- Drives the front brush of a pool robot from a gear, and carries that end of the brush in a bushing.
- Datum: end face of the brush tube; distances run outward from it.
- Tube: 40 mm outside, 36 mm bore, with two opposite keys 4 mm wide and 2 mm high. The brush skin on it is about 45 mm across and ends at the datum.
- HDPE bushing: from 3 to 20 mm; its bore tapers from 12.55 to 12.2 mm.
- Gear: from 30.5 to 46.5 mm. Its hexagon socket, 10.2 mm across flats at the mouth, is 13.5 mm deep; a 2.5 mm web behind it has a 3.9 mm hole for a 3.5 × 13 mm thread-forming screw.
- Torque: 1.8 N·m at stall; 115 rpm, reversing.
- The tube must fill with water quickly, or the robot floats.
- 100,000 a year.

Acetal slides well on a wet HDPE bushing and does not swell, so spindle and hub can be one moulding.

Inward, a 35.6 mm spigot reaches 22 mm into the tube. Two slots of 4.2 mm take the keys and split it into two shells, so the torque goes straight into the profile. A 46 mm flange closes the tube and covers the skin's end. Six slots of 3.1 by 8 mm through the flange let the air out.

The spindle starts at 12.2 mm and tapers with the bushing's bore, which leaves about 0.36 mm of play along its whole length. A 7 mm core from the tube's side keeps its wall even.

Outside the bushing it becomes a hexagon, 10 mm across flats. At 1.8 N·m the hexagon sees 1,800 / 188 = about 10 MPa, which acetal takes in both directions. A 2.8 mm pilot hole in its end takes the gear's screw.

CAD program (build123d, mm):

```python
"""Drive hub, drawn along z, which points outward; the end face of the brush tube lies at z = -24.5."""

import math
from build123d import *

DRAFT = 0.6
WALL = 2.5
LEAD_IN = 0.5
SIDE = 162.5
PITCH = 10.25
FRONT_TEETH = 40
REAR_TEETH = 22
BELT = 4
LUG = 3
FRONT_R, REAR_R = (teeth * PITCH / math.tau for teeth in (FRONT_TEETH, REAR_TEETH))
WHEELBASE = 330.5
FRONT = (-150, FRONT_R + BELT / 2 + LUG)  # y, z
REAR = (FRONT[0] + WHEELBASE, REAR_R + BELT / 2 + LUG)
GEAR_IN = 6
GEAR_WIDTH = 16
FRONT_BRUSH_R = 36
SKIN = 2
TUBE_WALL = 2
KEY = 4
BRUSHES = {"front": (FRONT_BRUSH_R, 40, 138, 16, 20, 2), "rear": (REAR[1], 50, 143, 12, 11, 0)}
FLOOD_SLOT = (3.1, 8)
SPINDLE_D = 12
SPINDLE_HEX = 10
SCREW_B = (3.5, 13, 6.6, 2.9, 2.8, 3.9)
PILOT_B = SCREW_B[4]
CUT = Mode.SUBTRACT


def tan(degrees):
    return math.tan(math.radians(degrees))


def polar(radius, degrees, centre=(0, 0)):
    return centre[0] + radius * math.cos(math.radians(degrees)), centre[1] + radius * math.sin(math.radians(degrees))


def rect(x0, x1, y0, y1, r=0):
    return [(x0, y0, r), (x1, y0, r), (x1, y1, r), (x0, y1, r)]


def about(half_x, half_y, r=0, at=(0, 0)):
    return rect(at[0] - half_x, at[0] + half_x, at[1] - half_y, at[1] + half_y, r)


def hexagon(flats):
    return [polar(flats / math.sqrt(3), 60 * k) for k in range(6)]


def outline(corners, grow=0.0, z=0.0):
    """The closed wire through corners (x, y) or (x, y, radius) at height z, moved outward by grow."""
    spots = [Vector(c[0], c[1], z) for c in corners]
    hand = math.copysign(1, sum(a.cross(b).Z for a, b in zip(spots, spots[1:] + spots[:1])))
    edges, ends = [], []
    for k, spot in enumerate(spots):
        come, go = (spot - spots[k - 1]).normalized(), (spots[(k + 1) % len(spots)] - spot).normalized()
        spot += (come + go).cross(Vector(0, 0, hand)) * (grow / (1 + come.dot(go)))
        turn = math.atan2(come.cross(go).Z * hand, come.dot(go))
        radius = max(corners[k][2] + math.copysign(1, turn) * grow, 0.2) if len(corners[k]) > 2 and corners[k][2] else 0
        leg = radius * math.tan(abs(turn) / 2)
        ends.append((spot - come * leg, spot + (go - come).normalized() * radius * (1 / math.cos(turn / 2) - 1) if radius else None, spot + go * leg))
    for k, (start, middle, end) in enumerate(ends):
        edges += [] if middle is None else [Edge.make_three_point_arc(start, middle, end)]
        edges.append(Edge.make_line(end, ends[(k + 1) % len(ends)][0]))
    return Wire(edges)


def prism(corners, z0, z1, draft=DRAFT, grow=0.0, on=Plane.XY):
    """The outline at z0, drawn to z1; it narrows by draft on the way (negative: it widens)."""
    return Solid.make_loft([on * outline(corners, grow, z0), on * outline(corners, grow - abs(z1 - z0) * tan(draft), z1)], ruled=True)


def peg(d, z0, z1, at=(0, 0), draft=DRAFT, on=Plane.XY):
    """A round pin or hole of diameter d at z0, drawn to z1 with draft."""
    start = Plane(on.from_local_coords((*at, z0)), on.x_dir, on.z_dir * math.copysign(1, z1 - z0))
    length = abs(z1 - z0)
    return Solid.make_cone(d / 2, d / 2 - length * tan(draft), length, start) if draft else Solid.make_cylinder(d / 2, length, start)


def turned(profile, at=(0, 0), on=Plane.XY):
    """The profile (radius, z), revolved about the z axis through at."""
    return on.location * Pos(*at) * Solid.revolve(Plane.XZ * Face(outline(profile)), 360, Axis.Z)


def spigot(d, z0, z1, at=(0, 0), draft=DRAFT, on=Plane.XY):
    """A peg whose end at z1 has a lead-in chamfer."""
    tip = d / 2 - (abs(z1 - z0) - LEAD_IN) * tan(draft)
    return turned([(0, z0), (d / 2, z0), (tip, z1 - math.copysign(LEAD_IN, z1 - z0)), (tip - LEAD_IN, z1), (0, z1)], at, on)


def bore(d, z0, z1, at=(0, 0), draft=DRAFT, on=Plane.XY):
    """A hole whose mouth at z0 has a lead-in chamfer."""
    lead = min(LEAD_IN, d / 8)
    return turned([(0, z0), (d / 2 + lead, z0), (d / 2 - lead * tan(draft), z0 + math.copysign(lead, z1 - z0)), (d / 2 - abs(z1 - z0) * tan(draft), z1), (0, z1)], at, on)


def ring_of(shape, count, phase=0.0):
    return [shape.rotate(Axis.Z, phase + 360 * k / count) for k in range(count)]


def one(shape):
    """The solid that a boolean left."""
    return max(shape.solids(), key=lambda s: s.volume)


def hub_plug(brush):
    """A hub's flange, with six slots that let the air out of the tube, and the slotted spigot that slips in between the tube's two keys."""
    _, tube, half, *_ = BRUSHES[brush]
    end, inside, (wide, long) = half - SIDE, tube - 2 * TUBE_WALL, FLOOD_SLOT
    halves = spigot(inside - 0.4, end, end - 22).cut(peg(inside - 5.4, end - 22, end), *ring_of(prism(rect(inside / 2 - 5, inside, -KEY / 2 - 0.1, KEY / 2 + 0.1), end, end - 23, -DRAFT), 2))
    slots = ring_of(prism(about(wide / 2, long / 2, 1, (inside / 2 - 5.2, 0)), end, end + WALL, 0), 6)
    return [one(peg(tube + 2 * SKIN + 2, end, end + WALL, draft=0).cut(*slots)), *halves.solids()]


def front_hub(top):
    end = BRUSHES["front"][2] - SIDE
    return [*hub_plug("front"), peg(SPINDLE_D + 0.2, end + WALL, top)], peg(7, end, top - WALL)


body, room = front_hub(GEAR_IN)
with BuildPart() as hub:
    add([*body, prism(hexagon(SPINDLE_HEX), GEAR_IN, GEAR_IN + GEAR_WIDTH - WALL)])
    add([room, bore(PILOT_B, GEAR_IN + GEAR_WIDTH - WALL, GEAR_IN - WALL)], mode=CUT)

result = hub.part
```
